Design the fixed housing of a 30 mm wide ball-screw slide, 500 a year. Measure in mm ahead of its rear face, up from its underside, and right (+) of centre looking forward. The screw axis is 14.5 up, and an 18 mm push-rod head slides along it. At the rear a bearing carrier brings a 20 mm spigot and bumper, 21 deep together, M2.5 screws at upper right and lower left, 11.5 each way from the axis, and a 2 mm pin 12.2 above it. At 92.5 a cover brings a 25 mm spigot seat, 3 deep, and M2.5 screws on a 23 mm square centred 15 up; a fall pulls it with 500 N. A 14 mm rail lies 29 up, with M3 screws at 18, 48 and 78; table skirts pass 30.5 up. Below are M3 screws at 15.5, 45.5 and 75.5, ±10, and 3 mm dowels at 30.5/+10 and 60.5/-10. From the left a key enters at 5.5, grease at 45.5.

The long hollow has the same section throughout and would be awkward to mill from solid, so I extrude it in 6063-T6 and mill the ends, seats and holes. The section is 30 × 30 mm with 1.5 mm side walls and floor. A 19 mm passage clears the push-rod head by 0.5 mm all round.

The rear seat is bored to 20 mm. It touches the spigot only on two ribs and two beads, which centre it with little metal. The left rib also gives the M3 service plugs about 5 mm of wall, of which some 3 mm is thread below the countersink. Solid lower corners take the machine's M3 threads, 5 mm deep.

The rail lies in a groove 1 mm deep and 14.4 mm wide. Its left wall is the shoulder that sets the rail straight; the 0.4 mm of play is all on the right. At the front, 500 N over four M2.5 screws is 125 N each.

CAD program (FreeCAD, mm):

```python
"""Body. Origin: the rear face, on the underside; x runs to the rear, y to the right, z up.

Sizes whose names end in _X count from a point 0.5 ahead of the rear face.
"""

import FreeCAD as App
import Part
from FreeCAD import Vector

AXIS_Z = 14.5  # height of the ball screw
WIDTH = 30
LEAD_IN = 0.3  # chamfer on bores and spigots
PITCH = {2: 0.4, 2.5: 0.45, 3: 0.5, 5: 0.8}
CSK_D = {2: 4.5, 3: 6.72}
DOWEL_D = 3
PIN_DEPTH = 3.5
CLOCK_PIN_D = 2
BODY_X, BODY_L, BODY_H = 0.5, 92.5, 30  # rear face, length, height
BODY_EDGE = 0.5
CAVITY_D = 19
SIDE_ROOM_W, SIDE_ROOM_LOW, SIDE_ROOM_HIGH = 27, 7, 9  # below and above the axis
PORT_RIB_H = 5  # inside the -y wall, for the threads of the service plugs
FLOOR_ROOM_W, FLOOR_WALL = 14, 1.5
ROOF_ROOM_W, ROOF_ROOM_PITCH, ROOF_ROOM_HIGH = 6, 12.5, 13  # each side of the rib under the rail
ROOM_R = 1.5
LAND_D, LAND_AT = 4, 7.5  # a bead on each lower corner, this far beside and below the axis
REAR_SEAT_D, FRONT_SEAT_D = 20, 25
GREASE_X = -45
RAIL_SEAT_Z, RAIL_GROOVE_PLAY = 29, 0.4  # the groove's -y wall is the rail's shoulder
FOOT_X, FOOT_PITCH, FOOT_ACROSS, FOOT_DEPTH = -15, 30, 20, 5  # six M3 for the machine
MOUNT_DEPTH, END_DEPTH = 6.5, 7.5
CLOCK_PIN_Y = 12.2  # above the axis
RAIL_X = -3.5
RAIL_L = 88
RAIL_W = 14
RAIL_PITCH = 30
END_SCREW_PITCH = 23
BUMPER_T = 2
FRONT_BUMPER_T = 5
BUMPER_POCKET_L = 2
SPIGOT_L = 19
JOURNAL_L = 11
HUB_SCREW_AT = 2.5
MOTOR_HOLES = 23
REAR_SEAT_L, FRONT_SEAT_L = SPIGOT_L + BUMPER_T, FRONT_BUMPER_T - BUMPER_POCKET_L  # each seat's floor traps a bumper's rim
BEARING_X = BODY_X - SPIGOT_L  # front face of the bearing pair
COUPLING_X = BEARING_X + JOURNAL_L  # rear end of the screw's journal
KEY_X = COUPLING_X + HUB_SCREW_AT
X, Y, Z = Vector(1, 0, 0), Vector(0, 1, 0), Vector(0, 0, 1)


def grid(x, y, along, across):
    """The four corners of a hole pattern about x, y."""
    return [(x + i * along / 2, y + k * across / 2) for i in (-1, 1) for k in (-1, 1)]


RAIL_HOLES = [(RAIL_X - RAIL_L / 2 + k * RAIL_PITCH, 0) for k in (-1, 0, 1)]
FOOT_HOLES = [(FOOT_X - k * FOOT_PITCH, s * FOOT_ACROSS / 2) for k in range(3) for s in (-1, 1)]
FOOT_PINS = [(FOOT_X - FOOT_PITCH / 2, FOOT_ACROSS / 2), (FOOT_X - 1.5 * FOOT_PITCH, -FOOT_ACROSS / 2)]
FLANGE_HOLES = grid(0, 0, MOTOR_HOLES, MOTOR_HOLES)
MOUNT_HOLES = FLANGE_HOLES[::3]
SERVICE_HOLES = [(x, -WIDTH / 2, AXIS_Z) for x in (KEY_X, GREASE_X)]
END_HOLES = grid(0, BODY_H / 2 - AXIS_Z, END_SCREW_PITCH, END_SCREW_PITCH)


def shifted(points, x):
    """The same holes, measured from a piece's origin at x."""
    return [(u - x, v) for u, v in points]


def core(d):
    """Tap drill."""
    return d - PITCH[d]


def drill_depth(d, thread):
    """A blind hole is drilled two pitches past its thread."""
    return thread + 2 * PITCH[d]


def tapped(d, depth, start, inward):
    """Cutter for a blind tapped hole that goes inward from start."""
    thread = Part.makeCylinder(d / 2, depth, start, inward)
    return thread.fuse(Part.makeCylinder(core(d) / 2, drill_depth(d, depth), start, inward))


def mouth(diameter, start, inward):
    """Cutter for the lead-in chamfer of a bore that goes inward from start."""
    return Part.makeCone(diameter / 2 + LEAD_IN, diameter / 2 - LEAD_IN, 2 * LEAD_IN, start, inward)


def rounded_bar(y, z, width, height, radius):
    """A bar as long as the body, centred on y, z from the screw's axis, with rounded long edges."""
    bar = Part.makeBox(BODY_L, width, height, Vector(-BODY_L, y - width / 2, AXIS_Z + z - height / 2))
    return bar.makeFillet(radius, [e for e in bar.Edges if abs(e.Length - BODY_L) < 0.001])


def round_bar(y, z, diameter):
    """A round bar as long as the body, centred on y, z from the screw's axis."""
    return Part.makeCylinder(diameter / 2, BODY_L, Vector(-BODY_L, y, AXIS_Z + z), X)


def extrusion():
    """The plain extrusion. Two ribs and two beads centre the bearing carrier."""
    bar = rounded_bar(0, BODY_H / 2 - AXIS_Z, WIDTH, BODY_H, BODY_EDGE)
    rooms = [rounded_bar(SIDE_ROOM_W / 4, (SIDE_ROOM_HIGH - SIDE_ROOM_LOW) / 2, SIDE_ROOM_W / 2, SIDE_ROOM_HIGH + SIDE_ROOM_LOW, ROOM_R)]
    for low, high in ((-SIDE_ROOM_LOW, -PORT_RIB_H / 2), (PORT_RIB_H / 2, SIDE_ROOM_HIGH)):
        rooms.append(rounded_bar(-SIDE_ROOM_W / 4, (low + high) / 2, SIDE_ROOM_W / 2, high - low, ROOM_R))
    rooms.append(rounded_bar(0, (FLOOR_WALL - AXIS_Z) / 2, FLOOR_ROOM_W, AXIS_Z - FLOOR_WALL, ROOM_R))
    for s in (-1, 1):
        rooms.append(rounded_bar(s * ROOF_ROOM_PITCH / 2, ROOF_ROOM_HIGH / 2, ROOF_ROOM_W, ROOF_ROOM_HIGH, ROOM_R))
    for room in rooms:
        bar = bar.cut(room)
    for s in (-1, 1):
        bar = bar.fuse(round_bar(s * LAND_AT, -LAND_AT, LAND_D))
    return bar.cut(round_bar(0, 0, CAVITY_D)).removeSplitter()


body = extrusion()
groove_w = RAIL_W + RAIL_GROOVE_PLAY
cutters = [Part.makeBox(BODY_L, groove_w, BODY_H, Vector(-BODY_L, (RAIL_GROOVE_PLAY - groove_w) / 2, RAIL_SEAT_Z))]
for x, y in shifted(RAIL_HOLES, BODY_X):
    cutters.append(Part.makeCylinder(3 / 2, RAIL_SEAT_Z - AXIS_Z, Vector(x, y, RAIL_SEAT_Z), -Z))
for face_x, inward, d, length, holes, depth in (
    (0, -X, REAR_SEAT_D, REAR_SEAT_L, MOUNT_HOLES, MOUNT_DEPTH),
    (-BODY_L, X, FRONT_SEAT_D, FRONT_SEAT_L, END_HOLES, END_DEPTH),
):
    centre = Vector(face_x, 0, AXIS_Z)
    cutters.append(Part.makeCylinder(d / 2, length, centre, inward))
    cutters.append(mouth(d, centre, inward))
    for y, z in holes:
        cutters.append(tapped(2.5, depth, centre + Vector(0, y, z), inward))
cutters.append(Part.makeCylinder(CLOCK_PIN_D / 2, PIN_DEPTH, Vector(0, 0, AXIS_Z + CLOCK_PIN_Y), -X))
for x, y in shifted(FOOT_HOLES, BODY_X):
    cutters.append(tapped(3, FOOT_DEPTH, Vector(x, y, 0), Z))
for x, y in shifted(FOOT_PINS, BODY_X):
    cutters.append(Part.makeCylinder(DOWEL_D / 2, FOOT_DEPTH, Vector(x, y, 0), Z))
for x, y, z in SERVICE_HOLES:
    start = Vector(x - BODY_X, y, z)
    cutters.append(Part.makeCylinder(3 / 2, WIDTH / 2, start, Y))
    cutters.append(Part.makeCone(CSK_D[3] / 2, 0, CSK_D[3] / 2, start, Y))  # 90 degree countersink
for cutter in cutters:
    body = body.cut(cutter)

result = body.removeSplitter()
Part.show(result)
```
